Two joints, 46 mm apart, bound this inner bone of a robot's thumb, of which 200 a year are needed. From the base pin's middle (x along the pin, z to the tip, pad towards -y), it turns 74° on a 3 mm pin in a fork 15.2 mm wide inside, round a pulley and a flat spring, together 10.4 mm wide and 15 mm across, and must meet a spring's leg at 56°; at z = 46 it carries the tip segment, 14.2 mm wide with a 7 mm end radius, on another 3 mm pin through 100°. Both joints end on metal, on shoulders 4.5 mm below their pins. Two 0.9 mm ropes run along the pad side from x = 1.5 and 2.4 at the pulley to 3.8 and 4.7 at the tip; the tip's pad takes 60 N, 37 mm beyond the second pin, and up to 83 N before the drive yields, and the thumb may be 22 mm wide. The base shoulder lies at x = -7.6 to -5.4, behind y = 1.5; the spring's leg, 0.8 mm wire at x = 6.4, ends at y = -2.5, z = -6 while the thumb is open. The tongue holds bushes of 4.5 mm outside, and the tip's pin has an M5x0.5 head at +x and a 2.3 mm end at -x. The tip's return spring puts a leg of 0.7 mm wire into the fork's floor at x = -3.2, y = 4.4. A back shell is held at x = -1 by a 2.2 mm screw at z = 28 and a 2 mm peg at z = 16; between them, at z = 22, a sensor's chip 2.8 mm square and 0.6 mm high sinks into the pad side.

Width sets the joints. The lower end is a tongue with 1.8 mm cheeks that straddles the pulley; the upper end is a fork, 15.2 mm inside and 20 mm outside, with the tip's stop left standing in one corner. Notches in the tongue's cheeks end on the base stop at 74° and pick up the spring's leg at 56°.

A plate on the pad side joins the two ends. Its weakest place is at z = 28, where the counterbore of the back shell's screw and the rope channel leave 6.4 mm of full thickness. There 83 N x 55 mm bend it. At 5 mm thick it sees about 170 MPa in bending, plus nearly 30 from the ropes' pull along it; at 3 mm the bending alone would be about 475, close to where 7075-T6 yields.

The ropes move sideways on their way, so the channel is slanted and narrows from 4.4 to 2.6 mm. It leaves a 0.8 mm floor. Everything is milled from one 7075-T6 block and anodised.

The part in build123d (millimetres):

```python
"""Thumb first frame."""

import math
from build123d import *

FIRST_L = 46
BASE_RANGE = 74
THUMB_BASE = 56
FORK_IN, FORK_OUT, FORK_R, FORK_FLOOR, FORK_ROOT_R, FORK_BEVEL = 7.6, 10, 7.5, 7.7, 10.3, 0.5
TONGUE_IN, TONGUE_OUT, TONGUE_R = 5.3, 7.1, 7
PIN_HEAD_D = 5
PIN_END_D = 2.3
BUSH_D = 4.5
STOP_X, STOP_Y, STOP_Z, NOTCH_R = -5.4, 1.5, -4.5, 1.05  # side, front and top of the stop, a shoulder in each fork's left corner; relief in the tongue's notch
CORNER = 1.6
WIDE_R = 3.1
LEAD = 0.3  # lead-in of bores
FACE, PLATE_BACK, BLOCK_BACK = 6.6, 3.6, 5.8
THUMB_PLATE = 2  # the thumb stands against two fingers, and the plate of its first frame is so much thicker
FIRST_FLOOR, FIRST_BLOCK = 8.2, 10.7
FIX_X = -1
FIRST_SCREW = 28
FIRST_PEG = 16
PEG_D = 2
SCREW_SINK_D = 4.5
SCREW_SINK = 2
CHIP_T = 0.6
FIRST_CHIP = 22
THUMB_CHEEK = 2
CABLE_D = 0.9
PULLEY_STEP = 2 * CABLE_D  # the thumb's ropes move over by this in their turn round the pulley
CHANNEL, CHANNEL_FLOOR = (2.7, TONGUE_IN), -2.4  # through the first frame
COIL_X = (-3.2, 1.5)
LEG_Y = 4.4
LEG_HOLE = 0.8
PICKUP = 38
NOSE_D = 11
NOSE_PITCH = 0.5
NUT_THREAD = 6
SOCKET_D = 12
FINE = {PIN_HEAD_D: 0.5, NUT_THREAD: 0.5, SOCKET_D: 1, NOSE_D: NOSE_PITCH}
PITCHES = {2: 0.4, 3: 0.5, 4: 0.7, **FINE}
X, Y, Z = Vector(1, 0, 0), Vector(0, 1, 0), Vector(0, 0, 1)
CUT, KEEP = Mode.SUBTRACT, Mode.INTERSECT
HOLES = []  # the hole table of the pieces built so far


def outline(corners, mode=Mode.ADD):
    """Adds a polygon to the open sketch; a third number rounds that corner."""
    points, runs = [Vector(*c[:2]) for c in corners], []
    for k, c in enumerate(corners):
        p = points[k]
        a, b = (points[k - 1] - p).normalized(), (points[(k + 1) % len(points)] - p).normalized()
        if len(c) > 2:
            half = math.radians(a.get_angle(b)) / 2
            reach = c[2] / math.tan(half)
            runs.append((p + a * reach, p + (a + b).normalized() * (c[2] / math.sin(half) - c[2]), p + b * reach))
        else:
            runs.append((p,))
    edges = []
    for run, after in zip(runs, runs[1:] + runs[:1]):
        edges += [Edge.make_three_point_arc(*run)] if len(run) > 1 else []
        edges.append(Edge.make_line(run[-1], after[0]))
    add(Face(Wire(edges)), mode=mode)


def panel(u0, v0, u1, v1, r=0, mode=Mode.ADD):
    """Adds a rectangle between two corners to the open sketch."""
    outline([(u, v, r) if r else (u, v) for u, v in ((u0, v0), (u1, v0), (u1, v1), (u0, v1))], mode)


def turn(profile, at=(0, 0, 0), along=Z, mode=Mode.ADD):
    """Revolves a profile of (radius, length) points into the open part."""
    solid = Solid.revolve(Face(Wire.make_polygon([(r, 0, z) for r, z in profile])), 360, Axis.Z)
    add(solid.moved(Location(Plane(at, z_dir=along))), mode=mode)


def bore(how, at, along, d, depth, mouth=0.0, far=0.0, blind=False):
    """Cuts a hole from the face at `at`. how: drill, ream, tap, bore or sink (flat floor); mouth, far: diameters of the 90 degree lead-ins."""
    HOLES.append((how, tuple(at), tuple(Vector(along).normalized()), d, depth, mouth, far, blind))
    r = d / 2
    profile = [(0, 0), (mouth / 2, 0), (r, mouth / 2 - r)] if mouth else [(0, 0), (r, 0)]
    profile += [(r, depth - far / 2 + r), (far / 2, depth)] if far else [(r, depth)]
    if blind and how == "tap":
        r, end = (d - PITCHES[d]) / 2, depth + 2 * PITCHES[d]
        profile += [(r, depth), (r, end)]
    profile.append((0, profile[-1][1] + (0.36 * r if blind else 0)))
    turn(profile, at, along, CUT)


def polar(r, angle):
    return r * math.cos(math.radians(angle)), r * math.sin(math.radians(angle))


def shape_tongue(floor, right, *notches):
    """Slot for pulley and spring, bush seats, and notches as (cheek, bend). The left notch's heel lies flat on the stop in the open joint; at its bend its other end stands flat at the stop's front. The right notch's end meets the spring's leg PICKUP degrees before its bend."""
    with BuildSketch(Plane.XZ) as slot:
        panel(-TONGUE_IN, -20, right, floor, CORNER)
    extrude(slot.sketch, 20, both=True, mode=CUT)
    for side, bend in notches:
        closed = lambda y, z: tuple(Vector(y, z).rotate(Axis.Z, -bend))[:2]
        with BuildSketch(Plane.YZ.offset(side * (TONGUE_IN - CORNER / 2))) as notch:
            outline([(0, 0), (0, STOP_Z), (9, STOP_Z), polar(15, -90 - bend / 3), closed(STOP_Y, -9), closed(STOP_Y, STOP_Z), closed(STOP_Y + NOTCH_R, STOP_Z)])
            Circle(-STOP_Z, mode=CUT)
            with Locations(closed(STOP_Y + NOTCH_R, STOP_Z)):
                Circle(NOTCH_R)
        extrude(notch.sketch, 5, dir=side * X, mode=CUT)
    bore("ream", (TONGUE_OUT, 0, 0), -X, BUSH_D, 2 * TONGUE_OUT, BUSH_D + 2 * LEAD, BUSH_D + 2 * LEAD)


def pin_holes(place, half, head=1):
    """Thread for a joint pin's head and reamed seat for its end, across a fork whose faces lie at +-half. head: the side of the pin's head."""
    at = lambda *p: (place * Pos(*p)).position
    way = at(-1, 0, 0) - at(0, 0, 0)
    bore("tap", at(head * half, 0, 0), way * head, PIN_HEAD_D, half - FORK_IN)
    bore("ream", at(-head * FORK_IN, 0, 0), way * head, PIN_END_D, half - FORK_IN)


def shell_holes(screw, peg, thicker=0.0):
    bore("sink", (FIX_X, -FACE, screw), Y, SCREW_SINK_D, SCREW_SINK + thicker)
    bore("drill", (FIX_X, SCREW_SINK + thicker - FACE, screw), Y, 2.4, FACE - PLATE_BACK - SCREW_SINK)
    bore("drill", (FIX_X, -FACE, peg), Y, PEG_D + 0.2, FACE - PLATE_BACK + thicker)


closed = BASE_RANGE
dwell = THUMB_BASE
cheek = THUMB_CHEEK
step = PULLEY_STEP
thicker = THUMB_PLATE

root, floor, stop, back = FIRST_L - FORK_ROOT_R, FIRST_L - FORK_FLOOR, FIRST_L + STOP_Z, thicker - PLATE_BACK
with BuildPart() as frame:
    with BuildSketch(Plane.YZ):
        Circle(TONGUE_R)
        outline([(-FACE, 0), (BLOCK_BACK, 0), (BLOCK_BACK, FIRST_BLOCK, 0.5), (back, FIRST_BLOCK, WIDE_R), (back, root - 0.2, WIDE_R), (BLOCK_BACK, root - 0.2, 0.5), (BLOCK_BACK, FIRST_L), (-FACE, FIRST_L)])
    extrude(amount=TONGUE_OUT, both=True)
    with BuildSketch(Plane.YZ):
        panel(-FACE, root - 1, BLOCK_BACK, FIRST_L)
        with Locations((0, FIRST_L)):
            Circle(FORK_ROOT_R, mode=KEEP)
            Circle(FORK_R)
        if cheek:
            with Locations((0, FIRST_L + cheek / 2)):
                SlotCenterToCenter(cheek, 2 * FORK_R, rotation=90)
    extrude(amount=FORK_OUT, both=True)
    sides = frame.edges().group_by(Axis.X)
    chamfer(sides[0] + sides[-1], FORK_BEVEL)
    with BuildSketch(Plane.XZ):  # leaves the second joint's stop
        outline([(FORK_IN, floor, CORNER), (FORK_IN, 2 * FIRST_L), (-FORK_IN, 2 * FIRST_L), (-FORK_IN, stop), (STOP_X, stop), (STOP_X, floor, CORNER)])
    extrude(amount=20, both=True, mode=CUT)
    with BuildSketch(Plane.XZ.offset(-STOP_Y)):
        panel(-FORK_IN, floor, FORK_IN, 2 * FIRST_L, CORNER)
    extrude(amount=20, mode=CUT)
    shape_tongue(FIRST_FLOOR, TONGUE_IN, (-1, closed), (1, dwell + PICKUP))
    with BuildSketch(Plane.XZ.offset(-CHANNEL_FLOOR)):
        outline([(CHANNEL[0] - step, 0), (CHANNEL[1], 0), (CHANNEL[1], FIRST_L), (CHANNEL[0], FIRST_L)])
    extrude(amount=10, dir=-Y, mode=CUT)
    bore("sink", (FIX_X, -FACE, FIRST_CHIP), Y, SCREW_SINK_D, CHIP_T + 0.2)
    pin_holes(Pos(0, 0, FIRST_L), FORK_OUT)
    bore("drill", (COIL_X[0], LEG_Y, FIRST_L - FORK_FLOOR), -Z, LEG_HOLE, 2.9)
    shell_holes(FIRST_SCREW, FIRST_PEG, thicker)

result = frame.part
```
